Design the driven jaw of a small two-jaw gripper; 400 a year.

Datum: its pivot, a fixed 5 mm sleeve; x to the right, negative y forward. It turns between two plates 7 mm apart, with a 0.5 mm nylon shim on each side. Allow for 0.2 mm of variation in the jaw's thickness.

A pinion of 14 teeth, module 1.5, 20°, drives it from (-10.5, 24.1). The other jaw pivots at (-31.5, 0) and must mirror every movement, driven by this one. The swing available is 40°.

The jaws must grip things from 10 to 50 mm wide and close almost fully. The gripping point lies about 86 mm ahead of the pivot. At most the pinion gives 0.225 N m, and each jaw then presses with some 1.7 N. Users will watch it work and will sometimes bump it on the table.

Equal and opposite movement calls for equal gears. With the pivots 31.5 mm apart at module 1.5 each gear's full circle has 21 teeth, and the pinion's distance of 26.25 mm fits the same count. So the teeth are cut straight into the jaw's root, and finger and gear are one piece.

It is laser-cut from 5.6 mm cast acrylic. With two shims that makes 6.6 mm in a 7 mm gap, so even a thick sheet turns freely. The pinion's tooth force is 0.225 / 0.0105 = 21 N. At a tooth's tip that gives 6 x 21 x 3.4 / (5.6 x 2.4²) = 13 MPa at its root. The 5.2 mm bore runs on the sleeve.

The finger curves out and back to a flat pad, 10 mm long, that ends 91 mm ahead of the pivot. The pads are parallel when 8 mm apart, near the narrowest objects. From there 2.4° more closes the tips to about 0.4 mm, and the remaining swing opens them far beyond 50 mm.

With a sharp inside corner where its outer edge meets the round of the gear, the finger is too easily broken by a bump. It is then 8.6 mm wide there. A sideways knock of 20 N at the tip gives 6 x 20 x 72 / (5.6 x 8.6²) = 21 MPa there, and so sharp a corner about triples that to 63 MPa, close to the 70 MPa or so at which cast acrylic breaks. So the inside corners on both sides of the finger's root have a radius of 2 mm, which about halves that peak, to some 30 MPa.

The same knock reaches the teeth. If the pinion holds still, one tooth takes 20 x 91 / 15.75 = 116 N, and 6 x 116 x 3.4 / (5.6 x 2.4²) = 73 MPa at its root, enough to break it. So the pinion's gear motor must have a clutch that slips at 0.45 N m, twice what it gives the jaw. A tooth then takes no more than 0.45 / 0.0105 = 43 N, or 27 MPa.

The model, in FreeCAD:

```python
"""Right jaw."""

import math

import FreeCAD as App
import Part
from FreeCAD import Vector

PINK = 5.6  # cast acrylic, 0.22 inch
SLEEVE_D = 5
JOURNAL = SLEEVE_D + 0.2
PRESSURE_ANGLE, BACKLASH = 20, 0.25
JAW_MODULE = 1.5
JAW_TEETH = 21
JAW_SPAN = JAW_MODULE * JAW_TEETH
JAW_LONG, JAW_PAD, JAW_GAP = 91, 10, 8
JAW_ROUND = 2  # inside corners at the finger's root: sharp ones would let a bump break it


def polar(radius, degrees):
    return Vector(radius * math.cos(math.radians(degrees)), radius * math.sin(math.radians(degrees)), 0)


def gear_outline(module, teeth, turn=0, between=(0, 360)):
    """Involute teeth, the first at the angle turn; only those between two angles are cut, the rest is root circle."""
    pitch = module * teeth / 2
    base, tip, root = pitch * math.cos(math.radians(PRESSURE_ANGLE)), pitch + module, pitch - 1.25 * module
    foot = max(base, root)

    def involute(radius):
        angle = math.acos(base / radius)
        return math.tan(angle) - angle

    def flank(radius, middle, side):
        half = (math.pi * module - BACKLASH) / (4 * pitch) + involute(pitch) - involute(max(radius, base))
        return polar(radius, middle + side * math.degrees(half))

    middles = sorted(between[0] + (turn + k * 360 / teeth - between[0]) % 360 for k in range(teeth))
    middles = [m for m in middles if m <= between[1]]
    edges = []
    for middle, following in zip(middles, middles[1:] + [middles[0] + 360]):
        if foot > root:
            edges.append(Part.makeLine(flank(root, middle, -1), flank(foot, middle, -1)))
        edges.append(Part.Arc(*(flank(r, middle, -1) for r in (foot, (foot + tip) / 2, tip))).toShape())
        edges.append(Part.Arc(flank(tip, middle, -1), polar(tip, middle), flank(tip, middle, 1)).toShape())
        edges.append(Part.Arc(*(flank(r, middle, 1) for r in (tip, (foot + tip) / 2, foot))).toShape())
        if foot > root:
            edges.append(Part.makeLine(flank(foot, middle, 1), flank(root, middle, 1)))
        edges.append(Part.Arc(flank(root, middle, 1), polar(root, (middle + following) / 2),
                              flank(root, following, -1)).toShape())
    return Part.Face(Part.Wire(edges))


side = 1

tip, pad = JAW_MODULE * (JAW_TEETH / 2 + 1), (JAW_GAP - JAW_SPAN) / 2


def at(x, y, z=0):
    return Vector(side * x, y, z)


gear = gear_outline(JAW_MODULE, JAW_TEETH, 180, (-27, 208) if side > 0 else (-28, 200))

heel, root = at(*polar(tip, -39)), at(*polar(tip, -97))
edges = Part.makePolygon([at(-14, -13), at(*polar(12, 218)), Vector(0, 0, 0), heel]).Edges
edges.append(Part.Arc(heel, at(*polar(tip, -65)), root).toShape())
edges.append(Part.Arc(root, at(7.5, -56), at(pad + JAW_PAD, -JAW_LONG)).toShape())
edges += Part.makePolygon([at(pad + JAW_PAD, -JAW_LONG), at(pad, -JAW_LONG), at(pad, JAW_PAD - JAW_LONG)]).Edges
edges.append(Part.Arc(at(pad, JAW_PAD - JAW_LONG), at(-4, -52), at(-14, -13)).toShape())
finger = Part.Face(Part.Wire(edges))

up = Vector(0, 0, PINK)
part = gear.extrude(up).fuse(finger.extrude(up)).removeSplitter()

# upright edges at the finger's root
corners = [e for e in part.Edges
           if abs(e.CenterOfMass.z - PINK / 2) < 1e-4
           and -12 < side * e.CenterOfMass.x < 0 and -20 < e.CenterOfMass.y < -8]
part = part.makeFillet(JAW_ROUND, corners)
part = part.cut(Part.makeCylinder(JOURNAL / 2, PINK + 2, Vector(0, 0, -1)))

result = part
Part.show(result)
```
